Eighteen equally spaced tapered rollers in a pinion bearing need a part that spaces them and, until the outer ring is fitted, stops them falling outward. From the outer ring's back face as datum, their axes lean outward at 19°, from a 10.5 mm diameter end centred at radius 32.5 mm and height 5.3 mm to a 12.4 mm end at radius 38.5 mm and height 22.8 mm; the outer ring's bore opens from 72 mm diameter at the datum at 22° up to height 21 mm, and the inner ring has ribs of 57.4 mm diameter (heights 3 to 6 mm) and 73 mm (25 to 31 mm), none of which it may touch. The rollers go in from inside, must give way by 1.1 mm as the inner ring enters, and afterwards must lift less than 1.05 mm; it turns at up to 1,900 rpm in extreme-pressure gear oil at 130 °C, 300,000 a year.

Hot gear oil with these additives ages nylon, and the volume suits a pressing, so this is one cone of 1.9 mm DC01 sheet.

Between neighbours there is under 1 mm of room at the rollers' axes. The wall therefore lies outside them at 20°, where bars 2.7 to 2.8 mm wide fit, and still clears the outer ring by about 1.5 mm. The pockets are narrower than the rollers, by 0.8 mm at the small end and 0.2 mm at the large end, so the rollers can't fall out.

The bars' inner edges are coined to 20° faces with 0.15 mm of play, which allows 0.15 / sin 20° = 0.44 mm of lift with the cage central. Pushed fully aside, it lets one roller lift twice that, 0.88 mm, which keeps within the 1.05 mm limit; 0.2 mm of play would allow about 1.2 mm and miss it by about 0.1 mm. Tipping is still to be tested. For loading, the wall is made slightly spread at its small end and then closed in a die.

A plain ring joins the bars at the top. An inward flange stiffens the small end; its 60.4 mm bore clears the 57.4 mm rib.

The part in FreeCAD (millimetres):

```python
"""Cage. The small end stays spread until the rollers and the cone are in."""

import FreeCAD as App
import Part
from FreeCAD import Vector
from math import cos, pi, radians, sin, tan

WIDTH = 31  # from the cup's back face to the cone's
CUP_ANGLE = 22
CONE_ANGLE = 16
CUP_SMALL_D = 72  # the raceway at the back face
ROLLERS = 18
ROLLER_D = 12.4
ROLLER_LENGTH = 18.5
SHEET = 1.9
CAGE_RIM_D, CAGE_RIM_Z = 88.5, 26.7  # the rim's outer edge
CAGE_ANGLE = 20
CAGE_BOTTOM, CAGE_BEND_R, FLANGE_WIDTH = 0.5, 2, 4.5
POCKET_TOP, POCKET_R = 22.4, 0.8  # the pockets' ends are cut level, in opposite pairs
POCKET_BOTTOM = 3.8
SMALL_OVERLAP, LARGE_OVERLAP = 0.4, 0.1  # of each bar over its roller at the two ends, which keeps it in
GUIDE_ANGLE, GUIDE_PLAY = 20, 0.15  # the coined face on each side of a roller
GUIDE_FROM, GUIDE_TO = 1, 2.7  # the coining punch's rib, out from the roller's axis
AXIS_ANGLE = (CUP_ANGLE + CONE_ANGLE) / 2
TAPER = (CUP_ANGLE - CONE_ANGLE) / 2
APEX_Z = -CUP_SMALL_D / 2 / tan(radians(CUP_ANGLE))
LARGE_END = ROLLER_D / 2 / tan(radians(TAPER))
SMALL_END = LARGE_END - ROLLER_LENGTH
ROLLER_SMALL_D = 2 * SMALL_END * tan(radians(TAPER))
Y_AXIS, Z_AXIS = Vector(0, 1, 0), Vector(0, 0, 1)
ROLLER_SEAT = App.Placement(Vector(0, 0, APEX_Z), App.Rotation(Y_AXIS, AXIS_ANGLE)) * App.Placement(Vector(0, 0, SMALL_END), App.Rotation())
XZ = App.Rotation(Vector(1, 0, 0), 90)
YZ = App.Rotation(Vector(1, 1, 1), 120)


def rounded(corners, plane, offset=0):
    """A polygon through (x, y) or (x, y, corner radius)."""
    points = [plane.multVec(Vector(corner[0], corner[1], offset)) for corner in corners]
    bends = []
    for i, corner in enumerate(corners):
        point = points[i]
        if len(corner) == 2:
            bends.append([point])
            continue
        radius = corner[2]
        back = (points[i - 1] - point).normalize()
        ahead = (points[(i + 1) % len(points)] - point).normalize()
        half = back.getAngle(ahead) / 2
        middle = (back + ahead).normalize() * (radius / sin(half) - radius)
        reach = radius / tan(half)
        bends.append([point + back * reach, point + middle, point + ahead * reach])
    edges = []
    for i, bend in enumerate(bends):
        edges.append(Part.LineSegment(bends[i - 1][-1], bend[0]).toShape())
        if len(bend) == 3:
            edges.append(Part.Arc(*bend).toShape())
    return Part.Wire(edges)


def swung(z, spread):
    """The height of a point of the cage's wall while the wall stands open by spread degrees about its rim."""
    return CAGE_RIM_Z - (CAGE_RIM_Z - z) * cos(radians(CAGE_ANGLE - spread)) / cos(radians(CAGE_ANGLE))


def wall_r(z, spread):
    """The radius of the wall's outside."""
    return CAGE_RIM_D / 2 - (CAGE_RIM_Z - z) * tan(radians(CAGE_ANGLE - spread))


def cage_section(spread):
    lean, bottom = radians(CAGE_ANGLE - spread), swung(CAGE_BOTTOM, spread)
    heel = wall_r(bottom, spread)
    return [
        (heel - FLANGE_WIDTH, bottom),  # flange
        (heel, bottom, CAGE_BEND_R + SHEET),  # wall
        (CAGE_RIM_D / 2, CAGE_RIM_Z),  # rim, square to the wall
        (CAGE_RIM_D / 2 - SHEET * cos(lean), CAGE_RIM_Z + SHEET * sin(lean)),
        (wall_r(bottom + SHEET, spread) - SHEET / cos(lean), bottom + SHEET, CAGE_BEND_R),
        (heel - FLANGE_WIDTH, bottom + SHEET),
    ]


def trapezoid(small, large, bottom, top, spread):
    """From a pocket's half widths. The bars keep their section, so the pockets of an open wall are wider."""
    small += (CAGE_RIM_Z - POCKET_BOTTOM) * radians(spread) * sin(pi / ROLLERS)
    large += (CAGE_RIM_Z - POCKET_TOP) * radians(spread) * sin(pi / ROLLERS)
    return [(-small, bottom, POCKET_R), (small, bottom, POCKET_R), (large, top, POCKET_R), (-large, top, POCKET_R)]


def pocket_outline(spread):
    return trapezoid(ROLLER_SMALL_D / 2 - SMALL_OVERLAP, ROLLER_D / 2 - LARGE_OVERLAP, swung(POCKET_BOTTOM, spread), swung(POCKET_TOP, spread), spread)


def coining_rib(spread):
    """Its flanks press a pocket's two guide faces. It runs out under the large ring, so that the punch can withdraw."""
    rim, slope = App.Placement(Vector(CAGE_RIM_D / 2, 0, CAGE_RIM_Z), App.Rotation()), radians(GUIDE_ANGLE)
    seat = rim * App.Placement(Vector(), App.Rotation(Y_AXIS, -spread)) * rim.inverse() * ROLLER_SEAT
    ring_r = wall_r(swung(POCKET_TOP, spread), spread) - SHEET / cos(radians(CAGE_ANGLE - spread))
    ends = (-GUIDE_PLAY, ROLLER_LENGTH + 2 * POCKET_R)
    sections = []
    for out in (GUIDE_FROM, GUIDE_TO):
        halves = [((SMALL_END + end) * tan(radians(TAPER)) + GUIDE_PLAY) / cos(slope) - out * tan(slope) for end in ends]
        sections.append(rounded(trapezoid(*halves, *ends, spread), YZ, out))
    rib = Part.makeLoft(sections, True, True)
    rib.Placement = seat
    ring = Part.makeCylinder(ring_r, 2 * WIDTH, Vector(0, 0, -WIDTH)).rotated(Vector(), Z_AXIS, 180)
    return rib.common(ring)


def around(tool):
    """One copy of the tool for each roller."""
    return [tool.rotated(Vector(), Z_AXIS, 360 / ROLLERS * i) for i in range(ROLLERS)]


spread = 0

cage = Part.Face(rounded(cage_section(spread), XZ)).revolve(Vector(), Z_AXIS, 360)
pocket = Part.Face(rounded(pocket_outline(spread), YZ)).extrude(Vector(CAGE_RIM_D / 2, 0, 0))
rib = coining_rib(spread)

result = cage.cut(around(pocket)).cut(around(rib)).removeSplitter()
Part.show(result)
```
